Keycap for the middle letter row of a keyboard, pressed by a finger and returned by a rubber dome. Heights are from the upper face of the key well's floor.

- Space: one 19 x 19 mm place, with other caps on all sides.
- Guide: 7.3 mm square bore from −3 to +7 mm, 9.6 mm square outside. Ledges at its front and rear, 3.6 mm wide and 6.1 mm apart, fill −1.8 to 0 mm.
- Dome: crown 7 mm across, free height −3.2 mm, to be pressed 0.3 mm at rest. At full travel its wall folds up 1 mm round whatever presses it.
- Travel 3.5 mm, stopped both ways by the ledges.
- The row behind has level tops at 13 mm. The row in front has tops at 12.7 mm that fall 8 degrees to the rear.
- Fitted by hand from above, without tools.
- 15 in each keyboard: 45,000 a year.

At 45,000 a year this is an injection moulding, in ABS, and the snap has to be part of it. The shell is 18 mm square at its foot, 1 mm from its neighbours, and tapers to about 12 x 13.5 mm. Its walls are 1.2 mm and its roof 1.4 mm. The top stands at 12.5 mm and falls 4 degrees to the rear, between the slopes of the rows on either side. A shallow dish centres the finger.

The plunger is 7 mm square and has 0.15 mm of play a side. Cored from below, it becomes an H with a 1 mm web, so it has no thick mass to sink. Two legs, 2.6 mm wide and 1 mm thick, end in barbs that catch about 0.4 mm under the ledges. A shoulder 3.5 mm above the ledges ends the stroke. The last 1.4 mm of the plunger is a 7 mm round nose, which leaves room for the dome's folding wall.

The part in CadQuery (millimetres):

```python
"""Home row key.

z = 0 is the foot of the shell, 4 mm above the upper face of the well's floor when the key is up.
WELL_Z, CATCH_Z and CAP_Z are heights from the underside of the keyboard.
"""

from math import radians, tan
import cadquery as cq

WELL_Z = 17.5
WELL_T = 1.8
CATCH_Z = WELL_Z - WELL_T
PITCH = 19
TRAVEL = 3.5
height, tilt = 8.5, -4
CAP_Z, CAP_GAP, CAP_WALL, CAP_ROOF, DISH = 21.5, 0.5, 1.2, 1.4, 0.6
CAP_SLOPE = (3, 3.3, 1.2)  # how far the top lies in: sides, front, back
STEM, STEM_BORE, STEM_WEB = 7, (4.8, 1.4), 1  # the plunger is an H, whose web presses the middle of the dome's crown
LEG, LEG_W, BARB_H = 2.9, 2.6, 1.7  # a hooked leg in each side of the H
NOSE_H = 1.4  # the H ends in a nose as round as the dome's crown; the dome's wall folds up 1 high beside it
CROWN_D = 7


def block(size, z0, z1, places=((0, 0),), draft=0.5):
    """Drafted blocks, or round posts if size is a diameter: full size at z0, narrower toward z1."""
    base = cq.Workplane(cq.Plane((0, 0, z0), (1, 0, 0), (0, 0, z1 - z0))).pushPoints(places)
    outline = base.rect(*size) if isinstance(size, tuple) else base.circle(size / 2)
    return outline.extrude(abs(z1 - z0), taper=draft)


def cap_top(drop):
    """The cutter for a cap's dished top, or for the roof under it."""
    half, sag = PITCH / 2, 2 * DISH
    return (
        cq.Workplane("XZ")
        .moveTo(-half - 1, sag)
        .threePointArc((0, 0), (half + 1, sag))
        .lineTo(half + 1, 10)
        .lineTo(-half - 1, 10)
        .close()
        .extrude(PITCH, both=True)
        .rotate((0, 0, 0), (1, 0, 0), tilt)
        .translate((0, (CAP_SLOPE[1] - CAP_SLOPE[2]) / 2, height - drop))
    )


def cap_form(inset):
    outlines = []
    for z, r in ((0, 1), (height + 2, 2)):
        side, front, back = (CAP_GAP + inset + s * z / height for s in CAP_SLOPE)
        outline = cq.Sketch().rect(PITCH - 2 * side, PITCH - front - back).vertices().fillet(r - inset / 2)
        outlines.append(outline.moved(cq.Location((0, (front - back) / 2, z))))
    form = cq.Workplane("XY").placeSketch(*outlines).loft(ruled=True)
    return form.cut(cap_top(CAP_ROOF if inset else 0))


top = height + 2
shoulder, catch = WELL_Z + TRAVEL - CAP_Z, CATCH_Z - CAP_Z
tip, slit = catch - BARB_H, (STEM_BORE[0] - LEG_W) / 2

bores = block(STEM_BORE, tip, top, [(0, s * (STEM_WEB + STEM_BORE[1]) / 2) for s in (-1, 1)])
slits = block((slit, 3), tip, shoulder, [(i * (LEG_W + slit) / 2, j * LEG) for i in (-1, 1) for j in (-1, 1)])
hook = (
    cq.Workplane("YZ")
    .polyline([(LEG, shoulder), (LEG, catch), (STEM, catch), (STEM, shoulder)])
    .close()
    .polyline([(LEG - 0.1, tip), (STEM, tip), (STEM, catch - 0.5), (STEM / 2, catch - 0.5)])
    .close()
    .extrude((LEG_W + slit) / 2, both=True)
)
# the flanges' corners stand back from the nose
corners = block(
    (STEM - LEG_W - slit, 2 * STEM), tip, tip + NOSE_H, [(s * STEM / 2, 0) for s in (-1, 1)], draft=0
).cut(block(CROWN_D, tip + NOSE_H, tip))

stem = (
    block((STEM + 2 * (top - shoulder) * tan(radians(0.5)),) * 2, top, tip)
    .cut(bores)
    .cut(slits)
    .cut(hook)
    .cut(hook.mirror("XZ"))
    .cut(corners)
)
below = cq.Workplane("XY").rect(2 * STEM, 2 * STEM).extrude(2 * tip)

cap = (
    cap_form(0)
    .faces("%CYLINDER")
    .edges()
    .fillet(0.5)
    .cut(cap_form(CAP_WALL).cut(stem))
    .union(stem.intersect(below))
)

result = cap
```
